- Two parallel shafts in a robot's wrist each need a gear, driven from between them. Stores want one part number for both: 2,000 a year.
- Datum: the face of each shaft's ball bearing (10 x 26 x 8), whose inner ring is about 15 mm across. The gear bears on that ring.
- Each shaft is 10 mm across and ends at 30. Key 3 x 3 x 7, sunk 1.8, centred at 15.
- Driving pinions: module 1, 22 teeth, 20°, on one common axis 27 mm from both shafts. The first shaft's pinion lies from 15.5 to 23.5, the second's from 6.5 to 14.5.
- A plate closes the space at 32; the pocket round each shaft has a radius of 19 mm.
- Peak torque 4 N m, both ways, up to 520 rpm, in grease.

The two pinions lie at different depths, yet mirror each other about the middle of the 30 mm shaft. So the teeth go off-centre on a hub 30 mm long, from 7 to 14 mm. Turned end for end, the same gear has them from 16 to 23 mm and meets the other pinion.

Everything else is made to work both ways round. Both ends of the 17 mm hub are chamfered to 14.6 mm, so either touches only the bearing's inner ring. The keyway runs right through.

27 mm between axes gives 32 teeth, 34 mm over the tips, with 2 mm left in the pocket. At 4 N m they carry 250 N on a 7 mm face, roughly 100 MPa at the root.

The gear is turned and hobbed from 16MnCr5, then case-hardened for wear in grease. Its bore is ground to 9.98 mm and pressed on with 0.02 mm.

The model, in CadQuery:

```python
"""Side gear about z, the way round that suits the second shaft; the bearing's face, the brief's datum, lies at z = 124."""

import math
import cadquery as cq


def polar(radius, angle):
    return (radius * math.cos(math.radians(angle)), radius * math.sin(math.radians(angle)))


def half_tooth(module, teeth, radius, thinner):
    """Half the angle of a 20 degree involute tooth at a radius."""
    pressure = math.radians(20)
    here = math.acos(min(1, module * teeth / 2 * math.cos(pressure) / radius))
    return math.degrees((math.pi * module / 2 - thinner) / (module * teeth) + math.tan(pressure) - pressure - math.tan(here) + here)


def cut_teeth(blank, module, teeth, start, end):
    """Cuts the gaps of a spur gear into its blank; one tooth points along +x."""
    backlash = 0.03 * module
    root, tip = module * (teeth / 2 - 1.25), module * (teeth + 2) / 2 + 0.05
    foot = module * teeth / 2 * math.cos(math.radians(20))
    upper, lower = [
        [polar(r, s * (180 / teeth - half_tooth(module, teeth, r, backlash))) for r in (root, foot, 0.6 * foot + 0.4 * tip, tip)]
        for s in (1, -1)
    ]
    gap = (
        cq.Workplane("XY", origin=(0, 0, start))
        .moveTo(*upper[0])
        .lineTo(*upper[1])
        .threePointArc(upper[2], upper[3])
        .threePointArc((tip + 0.1, 0), lower[3])
        .threePointArc(lower[2], lower[1])
        .lineTo(*lower[0])
        .close()
        .extrude(end - start)
    )
    for k in range(teeth):
        blank = blank.cut(gap.rotate((0, 0, 0), (0, 0, 1), 360 * (k + 0.5) / teeth))
    return blank


# DIN 6885 A
KEY_WIDTH, KEY_HEIGHT, KEY_SUNK = 3, 3, 1.8
KEY_REACH = 10 / 2 + KEY_HEIGHT - KEY_SUNK + 0.2

SPUR_FLOOR = 124
MODULE, TEETH = 1, 32
GEAR_START, GEAR_END = 131, 138
SIDE_END = 154
TIP = MODULE * (TEETH + 2) / 2
BORE = 9.98 / 2
EDGE = 0.3

# (radius, z)
outside = [
    (7.3, SPUR_FLOOR),
    (8.5, SPUR_FLOOR + 1.2),
    (8.5, GEAR_START),
    (TIP - EDGE, GEAR_START),
    (TIP, GEAR_START + EDGE),
    (TIP, GEAR_END - EDGE),
    (TIP - EDGE, GEAR_END),
    (8.5, GEAR_END),
    (8.5, SIDE_END - 1.2),
    (7.3, SIDE_END),
]
inside = [
    (BORE + EDGE, SIDE_END),
    (BORE, SIDE_END - EDGE),
    (BORE, SPUR_FLOOR + EDGE),
    (BORE + EDGE, SPUR_FLOOR),
]

gear = cq.Workplane("XZ").polyline(outside + inside).close().revolve(360, (0, 0, 0), (0, 1, 0))
gear = cut_teeth(gear, MODULE, TEETH, GEAR_START, GEAR_END)

keyway = cq.Workplane("XY").box(KEY_REACH, KEY_WIDTH, 2000, centered=(False, True, True))

result = gear.cut(keyway)
```
